- Lower half of a toy robot's round head, with its face and neck. A child presses the head onto the chest by hand, without glue.
- Datum: the dome's flat rim, on the head's vertical axis.
- Dome above: outside radius 19.3 mm, wall 1.2 mm. On its axis a six-sided socket for a 3.2 mm peg opens 2 mm above the rim and is 5 mm deep. Two ribs at the back stand 3.2 mm apart.
- Chest below: its top is 20 mm under the datum, with two sockets for 2.8 mm pegs, 8.8 mm apart side to side and more than 4 mm deep. Two ribs 1.3 mm thick, 7.4 mm apart between their middles, stand 4 mm up from it, from 1.7 to 6.5 mm in front of the head's axis; the neck must clear them.
- Look: two eyes behind a narrow slit across the front, and round ears. The slit must not show the hollow head.
- The toy falls on its head from standing; its height is 190 mm.
- 60,000 a year.

The jaw is an ABS shell with 1.2 mm walls, moulded in one with the neck and the face.

Its upper rim slants by 4.2 degrees. At the back it lies 0.1 mm under the dome, and at the front nearly 3 mm, so the slit needs no separate part. Behind it stands a curved visor of 16.4 mm radius with two eyes. It reaches 1 mm above the dome's rim, inside its wall, and closes the view. The slanted rim is also the mould's parting line.

A post on the axis carries a peg 3.2 mm across and 4.5 mm long, which holds the dome. The neck is two cheeks 1.4 mm thick and 10 mm deep, joined by a web: stiff, yet no solid block. It is thick only at the roots of its pegs, which are 3.1 mm across and run into the cheeks, 4 mm in all; the cheeks may sink a little there. Two pegs, 2.8 mm across and 3.8 mm long, press into the chest. Being two, they also stop the head from turning.

The ears are discs 17.5 mm across and 2 mm thick. Each hangs on the jaw by two roots, 1.2 mm thick, 6 mm high from the rim down and 6 mm apart. They bear about 48 N on the ear's upper edge (14.4 mm³ x 40 MPa = 576 N mm, at a lever of 12 mm). A single root, 4 mm wide and 1.5 mm high, would bend for good at about 7 N (1.5 mm³ x 40 MPa = 60 N mm, at a lever of 9 mm), and a child's fingers push harder. A disc of 1.2 mm would bend just above the roots at about 19 N (17.5 x 1.2² / 6 = 4.2 mm³, x 40 MPa = 168 N mm, at a lever of 9 mm); at 2 mm it too bears about 50 N. It fills through the thinner roots, so its face may sink a little. A 1.4 mm fin at the nape stands between the dome's ribs.

CAD program (build123d, mm):

```python
"""Head base."""

import math
from build123d import *

WALL = 1.2
DRAFT = 1.0
RIB_DRAFT = 0.6
LEAD_IN = 0.3
HEAD = (-3.5, -4.0, 74.5)


def sin(a): return math.sin(math.radians(a))


def cos(a): return math.cos(math.radians(a))


def tan(a): return math.tan(math.radians(a))


CHEST_RIM = (-19.4, 11.5, 2, 54.5)
PEG_DEPTH = 4.5
HEAD_R = 19.3
JAW_DEPTH = 14.6
VISOR_R = 16.4
SLIT_TILT = 4.2
NAPE = [(19.8, 3.5), (22, 3), (23, 0), (20, -8), (15.4, -10.6), (17.3, -6.5), (18.6, -1), (19.7, -0.2)]
EAR_D, EAR_X, EYE_X = 17.5, (20.2, 22.2), 6.6
NECK_WIDTH, NECK_DEPTH, NECK_PEG_X, NECK_PEG_D = 13.6, 10.0, 4.4, 2.8
HEAD_POST_D, HEAD_POST_Z = 3.2, 2.0


def side(x): return Plane.YZ.offset(x)


def front(y): return Plane.XZ.offset(-y)


def top(z): return Plane.XY.offset(z)


def rod(a, b, d, draft=0.0):
    """A pin from a to b that is d across at a and tapers toward b."""
    way = Vector(b) - Vector(a)
    plane = Plane(a, z_dir=way)
    return Solid.make_cone(d / 2, d / 2 - way.length * tan(draft), way.length, plane) if draft else Solid.make_cylinder(d / 2, way.length, plane)


def rod_z(at, z0, z1, d, draft=0.0): return rod((*at, z0), (*at, z1), d, draft)


def shape(points):
    """A polygon that looks up, whichever way round it is given."""
    area = sum(a[0] * b[1] - a[1] * b[0] for a, b in zip(points, [*points[1:], points[0]]))
    return Face(Wire.make_polygon(points if area > 0 else points[::-1]))


def oblong(us, vs): return shape([(us[0], vs[0]), (us[1], vs[0]), (us[1], vs[1]), (us[0], vs[1])])


def disc(at, d): return Pos(*at) * Face(Wire.make_circle(d / 2))


def across(middle, width): return middle - width / 2, middle + width / 2


def pad(plane, us, vs, height, draft=RIB_DRAFT):
    """A rectangular pad on a plane, drafted away from it."""
    base = plane * oblong(us, vs)
    with BuildPart() as block:
        extrude(base if height > 0 else -base, amount=abs(height), taper=draft)
    return block.part


def web(outline, xs, pull="y", thickest=0.0):
    """A plate across x with that side outline, thickest at the parting and drafted both ways along the pull."""
    (x0, x1), reach = sorted(xs), 30
    d = reach * tan(RIB_DRAFT)
    lens = shape([(x0, thickest), (x0 + d, thickest - reach), (x1 - d, thickest - reach), (x1, thickest), (x1 - d, thickest + reach), (x0 + d, thickest + reach)])
    with BuildPart() as plate:
        extrude(side(x0 - 1) * outline, amount=x1 - x0 + 2)
        extrude((top(0) if pull == "y" else front(0)) * lens, amount=100, both=True, mode=Mode.INTERSECT)
    return plate.part


def spigot(a, b, d):
    """A plain peg from a to b with a lead-in at b."""
    with BuildPart() as peg:
        add(rod(a, b, d))
        chamfer(peg.edges().filter_by(GeomType.CIRCLE).sort_by_distance(b)[0], LEAD_IN)
    return peg.part


def slit_plane(): return Plane((0, HEAD_R, -0.1), x_dir=(1, 0, 0), z_dir=(0, -sin(SLIT_TILT), cos(SLIT_TILT)))


def jaw_body(wall=0.0):
    with BuildPart() as body:
        with BuildSketch(Plane.XZ) as half:
            with BuildLine():
                cheek = ThreePointArc((HEAD_R - wall, 0), (17.6 - wall, -7), (13.5 - 0.6 * wall, wall - JAW_DEPTH))
                Polyline(cheek @ 1, (0, wall - JAW_DEPTH), (0, 0), cheek @ 0)
            make_face()
            fillet(half.vertices().group_by(Axis.Y)[0].sort_by(Axis.X)[-1], 4 - wall)
        revolve(axis=Axis.Z)
    return body.part


neck_z, ear_z, w, d = CHEST_RIM[3] - HEAD[2], -HEAD_R * tan(SLIT_TILT), NECK_WIDTH / 2, NECK_DEPTH / 2
with BuildPart() as base:
    add(jaw_body())
    for way in (-1, 1):  # two roots for each ear, hollowed and cut to the rim with the jaw; 1.2 thick at half height
        add([pad(top(0), (way * 16, way * (EAR_X[0] + 0.6)), across(y, 1.3), ear_z - 6.1) for y in (-3, 3)])
    add(jaw_body(WALL), mode=Mode.SUBTRACT)
    split(bisect_by=slit_plane(), keep=Keep.BOTTOM)
    # Visor: a band behind the slit with two eyes
    band = shape([(VISOR_R - 1.0, 1), (VISOR_R, 1), (VISOR_R + 0.1, -4.2), (17.7, -4.4), (16.9, -7), (15.2, -9.9)])
    revolve(Rot(0, 0, 170) * (Plane.XZ * band), Axis.Z, 200)
    for way in (-1, 1):
        eye = (way * EYE_X, -math.sqrt((VISOR_R - 0.7) ** 2 - EYE_X ** 2))
        add(rod_z(eye, -6, 0.8, 3.2, RIB_DRAFT).cut(rod_z((0, 0), -7, 2, 2 * VISOR_R - 1.2)))
        add(web(disc((0, ear_z), EAR_D), [way * x for x in EAR_X], "z", ear_z))
    add(web(shape(NAPE), across(0, 1.4), "z"))
    add(rod_z((0, 0), 0.5 - JAW_DEPTH, HEAD_POST_Z, 4.4, RIB_DRAFT))
    add(spigot((0, 0, HEAD_POST_Z), (0, 0, HEAD_POST_Z + PEG_DEPTH), HEAD_POST_D))
    # Neck: two cheeks and a web, with the pegs that push into the chest
    length = neck_z + JAW_DEPTH - 0.5
    for way in (-1, 1):
        add(pad(top(0.5 - JAW_DEPTH), (way * (w - 1.4), way * w), (-d, d), length, DRAFT))
        add(rod_z((way * NECK_PEG_X, 0), 0.5 - JAW_DEPTH, neck_z, NECK_PEG_D + 0.3, DRAFT))
        add(spigot((way * NECK_PEG_X, 0, neck_z), (way * NECK_PEG_X, 0, neck_z - 3.8), NECK_PEG_D))
    add(pad(top(0.5 - JAW_DEPTH), (-NECK_PEG_X, NECK_PEG_X), across(0, 1.3), length))

result = base.part
```
